Under the belly of a pool robot, between its rollers, this brush loosens dirt just before the suction takes it. It sits on a steel bar, 6 mm square, whose axis is 33 above the pool floor and which rocks 13.5 degrees each way, 2.6 times a second. Around it is a tunnel 30 wide at its mouth, with a roof 11 above the axis and bushes 311.8 apart at the ends. It must reach the floor throughout the stroke without lifting the robot or scratching a liner, and stand chlorine and grit. One goes into each of 10,000 robots a year.

A soft brush of one section along its whole length is best extruded in TPE and sawn, here to 311.6 mm. That needs only a die, and no mould of that length.

Three fins stand 10 degrees apart. The middle one just touches the floor when upright. As the bar rocks, it lifts by up to 0.9, but by then an outer fin has swung down, and that is long enough to bend on the floor by about 0.4. The tips sweep 33 x sin 13.5° = 7.7 mm each way.

The fins thin from 1.5 mm, where they leave their root, to 1 mm, so that they give way at the tip. The thick root reaches 15 from the bar's axis and makes the bending happen below it.

The square hole is 5.5 wide. Stretched over the 6 mm bar, it grips and can't turn, with at least 2.6 mm of rubber at its corners before stretching.

The model, in CadQuery:

```python
"""Third brush. The vibrating brush under the middle."""

import math
import cadquery as cq

BRUSH_Z = 33
BRUSH_BAR = 6
BRUSH_END = 155.8


def brush():
    """Three soft fins that stand on the floor and are bent on it as the bar rocks; -x is down."""
    end = cq.Workplane("XY", origin=(0, 0, -BRUSH_END))
    length = 2 * BRUSH_END
    body = end.circle(BRUSH_BAR + 0.5).extrude(length)
    for angle in (-10, 0, 10):
        reach = BRUSH_Z / math.cos(math.radians(angle)) - abs(angle) / 100
        fin = (
            end.polyline([(0, -1), (0, 1), (-reach, 0.5), (-reach, -0.5)])
            .close()
            .extrude(length)
            .rotate((0, 0, 0), (0, 0, 1), angle)
        )
        body = body.union(fin)
    root = end.polyline([(0, -2.5), (0, 2.5), (-15, 3), (-15, -3)]).close().extrude(length)
    body = body.union(root)  # their root
    bar = end.rect(BRUSH_BAR - 0.5, BRUSH_BAR - 0.5).extrude(length)
    return body.cut(bar)  # stretched over the bar


result = brush()
```
